In a robot's vacuum gripper, one piece roofs the vacuum space over the cups and carries the parts that make, measure and release the vacuum. Datum: its centre, top face.

- Below: a rubber frame, 146 x 200 mm outside with corner radius 12, and 120 x 174 mm inside. M4 screws pass at (±66.5, 0), (±66.5, ±72) and (±30, ±93.5), each through a steel sleeve in the rubber, 4.3 mm inside, 6 mm outside and 2.5 mm long, on which the piece is clamped.
- Pump, 0.38 kg: inlet of 6 mm with its own O-ring at (-34, 52), M4 screws at (-34, 27) and (-34, 77).
- Release valve and sensor: G1/8 studs, 5 mm long, at (44, -8) and (-44, -8).
- Circuit board: M3 standoffs at (±25, -55) and (±25, -9).
- The space below is 2.5 mm high, at -60 kPa, and must stay open.
- Height is scarce. 300 a year.

It is a flat plate with holes, laser-cut from 6061-T6 and then tapped.

Thickness is a matter of vacuum and threads. Over the 120 x 174 mm opening, 60 kPa bends a 4 mm plate with about 25 MPa and 0.2 mm, so the 2.5 mm space below stays open. Four millimetres also give the G1/8 studs more than four turns, enough for a light valve and sensor, and cost little height.

All threads go right through, since 4 mm leaves no room for blind holes. They open into the vacuum, so every screw and stud in them is set in thread sealant.

The pump's inlet is a plain 8 mm hole. The pump's own O-ring seals round it, and two M4 screws, 25 mm to either side, hold the pump down evenly. The outline follows the rubber frame, and ten 4.5 mm holes pass the clamping screws.

The part in CadQuery (millimetres):

```python
"""Manifold plate. Its underside is at z = 0, and the brief's datum, the top face, at z = 4."""

import cadquery as cq

CLEAR = {2.5: 2.9, 3: 3.4, 4: 4.5, 5: 5.5, 6: 6.6, 8: 9, 10: 11}
G18 = 9.73  # ISO 228 G1/8
MANIFOLD_SIZE = (146, 200)
MANIFOLD = 4
MANIFOLD_SCREWS = [(x, y) for x in (-66.5, 66.5) for y in (-72, 0, 72)] + [(x, y) for x in (-30, 30) for y in (-93.5, 93.5)]
PUMP_AT, PUMP_FEET = (-34, 52), (-25, 25)
VALVE_AT, SENSOR_AT = (44, -8), (-44, -8)
GRIPPER_BOARD_AT = (0, -32)
GRIPPER_BOARD_HOLES = [(x, y) for x in (-25, 25) for y in (-23, 23)]

GRIPPER_POSTS = [(GRIPPER_BOARD_AT[0] + x, GRIPPER_BOARD_AT[1] + y) for x, y in GRIPPER_BOARD_HOLES]
PUMP_SCREWS = [(PUMP_AT[0], PUMP_AT[1] + y) for y in PUMP_FEET]

plate = (
    cq.Workplane("XY")
    .box(*MANIFOLD_SIZE, MANIFOLD, centered=(True, True, False))
    .edges("|Z")
    .fillet(12)
    .faces(">Z")
    .workplane(origin=(0, 0, MANIFOLD))
    .pushPoints(MANIFOLD_SCREWS)
    .hole(CLEAR[4])
    .pushPoints([PUMP_AT])
    .hole(8)
)

# Tapped holes, at thread size. All are closed with thread sealant.
plate = (
    plate.pushPoints(GRIPPER_POSTS)
    .hole(3)
    .pushPoints(PUMP_SCREWS)
    .hole(4)
    .pushPoints([VALVE_AT, SENSOR_AT])
    .hole(G18)
)

result = plate
```
